Under the turning base joint of a robot arm, a bundle of eleven leads and an air tube hangs down on the joint's axis and twists by up to 170° each way. A bracket must hold the clip that keeps the bundle still at its lower end. It mounts on a flat face that looks down, with two M4 threads 14 mm apart. Measured from the midpoint of those threads, the bundle's axis lies 35 mm to one side along their line and 37.5 mm square to it, and the clip grips 55 mm below the face. The clip is a rubber-lined P-clip of 24 mm bore: its seat is 15.5 mm from the bundle's axis, its tab is 10 mm wide, and its M4 screw sits 21.5 mm from the axis, on the side toward the threads. Allow for a fitter pulling on the bundle with 50 N. The space is dry, and we need 300 a year.

The clip's seat is parallel to the bundle and the mounting face is square to it, so one bend does the job. I cut the blank by laser from 3 mm S355, bend it once at a 3 mm inside radius and zinc-plate it. No tool has to be paid for.

The clip's seat must lie 37.5 − 15.5 = 22 mm from the line of screws, so the upright's outer face stands there. The upright is 28 mm wide. At its lower end a 14 mm arm reaches sideways behind the clip, 2 mm wider than the tab on each side.

A 50 N pull at 55 mm bends the upright near the fold with about 50 × 52 = 2,600 N·mm. Over a section of 28 × 3 mm that is 62 MPa, far below yield.

The clip's M4 thread is tapped straight into the sheet. Four turns hold a clip, and no nut has to be reached from behind.

The model, in FreeCAD:

```python
"""Loom bracket, drawn upside down: z = 0 is the face that it hangs from, and z points down from there. The origin lies midway between the two M4 threads."""

import FreeCAD as App
import Part
from FreeCAD import Vector

X, Y, Z = Vector(1, 0, 0), Vector(0, 1, 0), Vector(0, 0, 1)
CLEARANCE = {3: 3.4, 4: 4.5, 5: 5.5, 6: 6.6, 8: 9, 10: 11, 16: 18}


def tapped(places, out, m, depth):
    return [Part.makeCylinder(m / 2, depth, place, -out) for place in places]


def cleared(places, out, m, depth):
    return [Part.makeCylinder(CLEARANCE[m] / 2, depth, place, -out) for place in places]


LOOM_D, LOOM_AXIS = 24, (-35, 37.5)  # the eleven leads and the air tube gather into 24.4, and are squeezed to this; the bundle's axis, from the midpoint of the two M4 threads
LOOM_BRACKET_SCREWS = [(7, 0), (-7, 0)]


class Clip:
    """A rubber-lined P-clip on z = 0. What it holds runs along y, and its screw stands toward +x"""

    def __init__(self, bore, wall):
        self.radius = bore / 2 + wall
        self.screw = Vector(self.radius + 6, 0, 0)


LOOM_CLIP = Clip(LOOM_D, 3.5)
VALVE_SHEET = 3
VALVE_BEND = 3
VALVE_CORNER = 4
LOOM_FOOT, LOOM_DROP = (-8, LOOM_AXIS[1] - LOOM_CLIP.radius - VALVE_SHEET), 55
LOOM_FLAG = [(14, 0), (14, LOOM_DROP + 7), (-44, LOOM_DROP + 7), (-44, LOOM_DROP - 7), (-14, LOOM_DROP - 7), (-14, 0)]
LOOM_CLIP_SEAT = Vector(LOOM_AXIS[0], LOOM_FOOT[1] + VALVE_SHEET, LOOM_DROP)
LOOM_BRACKET_FEATURES = dict(
    foot=cleared([Vector(x, y, VALVE_SHEET) for x, y in LOOM_BRACKET_SCREWS], Z, 4, VALVE_SHEET),
    clip=tapped([LOOM_CLIP_SEAT + LOOM_CLIP.screw], Y, 4, VALVE_SHEET))


def bracket_flag(corners, y, bottom):
    """A bent bracket's upright, from the height 'bottom' up."""
    points = [Vector(x, y, max(z, bottom)) for x, z in corners]
    flag = Part.Face(Part.makePolygon(points + points[:1])).extrude(Y * VALVE_SHEET)
    edges = [e for e in flag.Edges if e.BoundBox.YLength > VALVE_SHEET / 2 and e.CenterOfMass.z > bottom + 1]
    return flag.makeFillet(VALVE_CORNER, edges)


def bracket_foot(corners, start, end):
    left, right = corners[-1][0], corners[0][0]
    foot = Part.makeBox(right - left, end - start, VALVE_SHEET, Vector(left, start, 0))
    edges = [e for e in foot.Edges if e.BoundBox.ZLength > VALVE_SHEET / 2 and e.CenterOfMass.y < start + 1]
    return foot.makeFillet(VALVE_CORNER, edges)


def bracket_bend(corners, start, outer):
    left, right = corners[-1][0], corners[0][0]
    points = [Vector(left, start, 0), Vector(right, start, 0), Vector(right, start, VALVE_SHEET), Vector(left, start, VALVE_SHEET)]
    return Part.Face(Part.makePolygon(points + points[:1])).revolve(Vector(0, start, outer), X, 90)


foot = LOOM_FOOT
flag = LOOM_FLAG
features = LOOM_BRACKET_FEATURES

outer, start = VALVE_BEND + VALVE_SHEET, foot[1] - VALVE_BEND
bracket = bracket_foot(flag, foot[0], start)
bracket = bracket.fuse(bracket_bend(flag, start, outer))
bracket = bracket.fuse(bracket_flag(flag, foot[1], outer)).removeSplitter()
for cutters in features.values():
    for cutter in cutters:
        bracket = bracket.cut(cutter)

result = bracket
Part.show(result)
```
